This arm hangs under a router's ram and holds a tilting spindle; 60 a year. Datum: where swivel axis (z, up) and tilt axis (x) cross.

Above, a reducer output: face at z = 344, 124 mm pilot, eight M8 on a 100 mm circle, screwed from below. Beside the spindle, a second reducer: its 142 mm flange seats at x = 112, with a 118 mm body and eight M6 on a 130 mm circle. Its belt and a 60 mm square motor, 128 mm long, lie inside the arm, the motor at y = -48, z = 266. Cables come down the swivel axis in a 45 mm rubber bush that must be gripped.

The spindle sweeps a 197 mm radius, from x = -52 to 74. Loads: 370 N at the tool tip, 275 mm from the datum; 19 kg of spindle and tool; 570 Nm peak about z. Dusty; keep it light.

The arm is a bracket and a gearbox housing in one. Milled from solid it would start as a block of nearly 80 kg, so I cast it hollow in A356. Sand suits 60 a year, with one core that leaves through the open cover side, the tilt bore and a hand hole.

A top block from x = -120 carries the swivel joint and houses the motor. Its underside at z = 220 clears the spindle by 23 mm. The arm hangs from it between x = 112 and 205. The tip's force bends the inner corner with 370 x 0.495 = 183 Nm, so it has a 45 mm radius. Walls are 10.5 to 20 mm, thinnest where the draft takes from the top block's floor. Faces along the draw have 1.2° of draft, and machined faces 3 mm of stock, the inner bosses 2 mm.

The 124 mm hand hole lets all eight swivel screws in from below, and a snap-in cap then closes it against dust. A sand-cast hole can be over 1 mm off, more than the cap's 0.6 mm bead takes up, so the core is only 118 mm there, and the hole is bored to 124 mm. The swivel bore is 44 mm, 1 mm tight on the bush. Three inner bosses carry the motor's plate. Six M5 threads hold a side cover, and two M4 threads a home switch.

The part in CadQuery (millimetres):

```python
"""Head arm."""

from math import cos, radians, sin, tan
import cadquery as cq

PITCH = {4: 0.7, 5: 0.8, 6: 1, 8: 1.25, 10: 1.5, 12: 1.75, 16: 2, 20: 2.5}
CLEAR = {4: 4.5, 5: 5.5, 6: 6.6, 8: 9, 10: 11, 12: 13.5, 16: 17.5, 20: 22}
COUNTERBORE = {5: 9.5, 6: 11, 8: 15, 12: 19.5}
LEAD_IN = 0.5
C_REDUCER = dict(flange_z0=26, bore=46, output=124, circle=100)  # size 40
B_REDUCER = dict(body=118, flange=142, flange_circle=130)  # size 32
PIVOT_Z = 1715
RAM_Z = 2100
RAM_FOOT_T = 15
HEAD_W, HEAD_TOP, HEAD_TAIL, BLOCK_UNDER, ARM_IN, ARM_OUT, HEAD_WALL, HEAD_R, THROAT_R = 200, 328, -120, 220, 112, 205, 18, 25, 45
DRAFT, CAST_STOCK, CAST_R, HAND_HOLE = 1.2, 3, 3, 124
C_FACE = RAM_Z - RAM_FOOT_T - C_REDUCER["flange_z0"] - PIVOT_Z
PILOT_DEPTH = 3
HEAD_COVER_SCREWS = [(y, z) for y in (-91, 91) for z in (0, 140, 280)]
HOME_Z = 116
HOME_SCREW_XS = (135, 155)
HOME_LEAD = (165, 90)
B_MOTOR_X = 158
B_BOSSES = [(-68, 190), (8, 190), (-34, 160)]


def ring(count, d, start=45, x=0, y=0):
    return [(x + d / 2 * cos(radians(start + 360 * k / count)), y + d / 2 * sin(radians(start + 360 * k / count))) for k in range(count)]


def outline(*points):
    """A closed outline, anticlockwise; a third number rounds that corner."""
    sketch = cq.Sketch().face(cq.Wire.makePolygon([cq.Vector(*p[:2]) for p in points], close=True))
    for x, y, r in (p for p in points if len(p) > 2):
        sketch = sketch.reset().vertices(cq.NearestToPointSelector((x, y, 0))).fillet(r)
    return sketch.reset()


def barrel(plane, offset, d, length, points=((0, 0),)):
    """Cylinders that stand on an offset plane; a negative length goes against its normal."""
    return cq.Workplane(plane).workplane(offset=offset).pushPoints(list(points)).circle(d / 2).extrude(length)


def blind_threads(plane, offset, d, depth, points):
    """Threads and their tapping holes, sunk against the plane's normal."""
    thread = barrel(plane, offset, d, -depth, points)
    return thread.union(barrel(plane, offset, round(d - PITCH[d], 1), -(depth + 4 * PITCH[d]), points))


def head_outline(inset=0, r=HEAD_R):
    """The arm seen along the tilt axis: a round foot, straight flanks and a top that falls from the parting."""
    half, top = HEAD_W / 2 - inset, HEAD_TOP - inset
    eaves = top - half * tan(radians(DRAFT)) * (not inset)
    sketch = outline((-half, 0), (half, 0), (half, eaves, r), *[(0, top)] * (not inset), (-half, eaves, r))
    return sketch.circle(half).clean()


def drafted(*points, depth=HEAD_W / 2 + 5):
    """An outline in x and z, drawn out to both sides of the parting with draft."""
    half = cq.Workplane("XZ").placeSketch(outline(*points)).extrude(depth, taper=DRAFT)
    return half.mirror("XZ", union=True)


def cast_boss(d, h, fall=0):
    """A boss on z = 0 with a fillet at its root; on a drafted wall its skirt falls and runs out."""
    rim = d / 2 + CAST_R + 1 + fall
    profile = outline((0, -fall - 1), (rim, -fall - 1), (rim, -fall), (d / 2, 0, CAST_R), (d / 2, h), (0, h))
    return cq.Workplane("XZ").placeSketch(profile).revolve(360, (0, 0, 0), (0, 1, 0))


def head_outside():
    """The casting as it leaves the sand, with stock on the cover's face and on both bosses."""
    out, low, top, slope = ARM_OUT + CAST_STOCK + 2, -HEAD_W / 2 - 10, C_FACE + PILOT_DEPTH + CAST_STOCK + 1.5, 2
    inner = ARM_IN - CAST_STOCK - 1.5
    c_boss = cast_boss(C_REDUCER["output"] + 20, top + 5 - HEAD_TOP, 3).translate((0, 0, HEAD_TOP))
    b_boss = cast_boss(B_REDUCER["flange"] + 8, 12, 3).rotate((0, 0, 0), (0, 1, 0), -90).translate((ARM_IN + slope, 0, 0))
    bosses = c_boss.union(b_boss).intersect(
        drafted((inner, low), (out, low), (out, top), (HEAD_TAIL, top), (HEAD_TAIL, BLOCK_UNDER), (inner, BLOCK_UNDER))
    )
    return (
        drafted((ARM_IN + slope, low), (out, low), (out, top), (HEAD_TAIL, top), (HEAD_TAIL, BLOCK_UNDER, 8), (ARM_IN + slope, BLOCK_UNDER, THROAT_R))
        .intersect(cq.Workplane("YZ").placeSketch(head_outline()).extrude(2 * out, both=True))
        .union(bosses)
    )


def head_room(reach=20):
    """What the core takes up; its three prints stand out by reach."""
    floor, under, ceiling = ARM_IN + 16, BLOCK_UNDER + 12, HEAD_TOP - HEAD_WALL - 2
    arm = (
        cq.Workplane("YZ", origin=(floor, 0, 0))
        .placeSketch(head_outline(HEAD_WALL, 12))
        .extrude(ARM_OUT + reach - floor)
        .faces("<X").edges().fillet(CAST_R)
    )
    block = (
        cq.Workplane("YZ", origin=(HEAD_TAIL + 14, 0, (ceiling + under) / 2))
        .rect(HEAD_W - 2 * HEAD_WALL, ceiling - under)
        .extrude(floor - HEAD_TAIL)
        .edges("|X").fillet(12)
        .faces("<X").edges().fillet(CAST_R)
    )
    room = arm.union(block)
    boss = cast_boss(22, B_MOTOR_X + 2 - floor).rotate((0, 0, 0), (0, 1, 0), 90)
    for y, z in B_BOSSES:
        room = room.cut(boss.translate((floor, y, z)))
    return (
        room
        .union(barrel("XY", BLOCK_UNDER - reach, HAND_HOLE - 2 * CAST_STOCK, under + 1 - (BLOCK_UNDER - reach)))
        .union(barrel("YZ", ARM_IN - reach, B_REDUCER["body"] - 2 * CAST_STOCK, reach + 17))
    )


C_SCREW_Z = HEAD_TOP - HEAD_WALL + 1


def make_head_arm():
    c_screws = ring(8, C_REDUCER["circle"], 22.5)
    b_lead_in = cq.Solid.makeCone(
        B_REDUCER["body"] / 2 + LEAD_IN, B_REDUCER["body"] / 2, LEAD_IN, cq.Vector(ARM_IN, 0, 0), cq.Vector(1, 0, 0)
    )
    return (
        head_outside()
        .cut(head_room())
        .cut(cq.Workplane("YZ", origin=(ARM_OUT, 0, 0)).rect(1000, 1000).extrude(50))
        .cut(cq.Workplane("XY", origin=(0, 0, C_FACE + PILOT_DEPTH)).rect(1000, 1000).extrude(50))
        .cut(barrel("YZ", ARM_IN - 10, B_REDUCER["flange"] + 12, 10))
        .cut(barrel("YZ", ARM_IN, B_REDUCER["body"], 20))
        .cut(cq.Workplane(obj=b_lead_in))
        .cut(barrel("YZ", ARM_IN, 6, 18, ring(8, B_REDUCER["flange_circle"], 22.5)))
        .cut(barrel("XY", C_FACE, C_REDUCER["output"], PILOT_DEPTH))
        .cut(barrel("XY", C_FACE, C_REDUCER["bore"] - 2, -45))
        .cut(barrel("XY", C_FACE, CLEAR[8], -45, c_screws))
        .cut(barrel("XY", C_SCREW_Z - 5, COUNTERBORE[8], 5, c_screws))
        .cut(barrel("XY", BLOCK_UNDER - 1, HAND_HOLE, 14))  # bored, so that the cap's bead holds
        .cut(barrel("YZ", B_MOTOR_X, 22, 3, B_BOSSES))
        .cut(blind_threads("YZ", B_MOTOR_X, 6, 14, B_BOSSES))
        .cut(blind_threads("YZ", ARM_OUT, 5, 14, HEAD_COVER_SCREWS))
        .cut(blind_threads("XZ", HEAD_W / 2, 4, 12, [(x, HOME_Z) for x in HOME_SCREW_XS]))
        .cut(barrel("XZ", HEAD_W / 2, CLEAR[8], -(HEAD_WALL + 1), [HOME_LEAD]))
    )


result = make_head_arm()
```
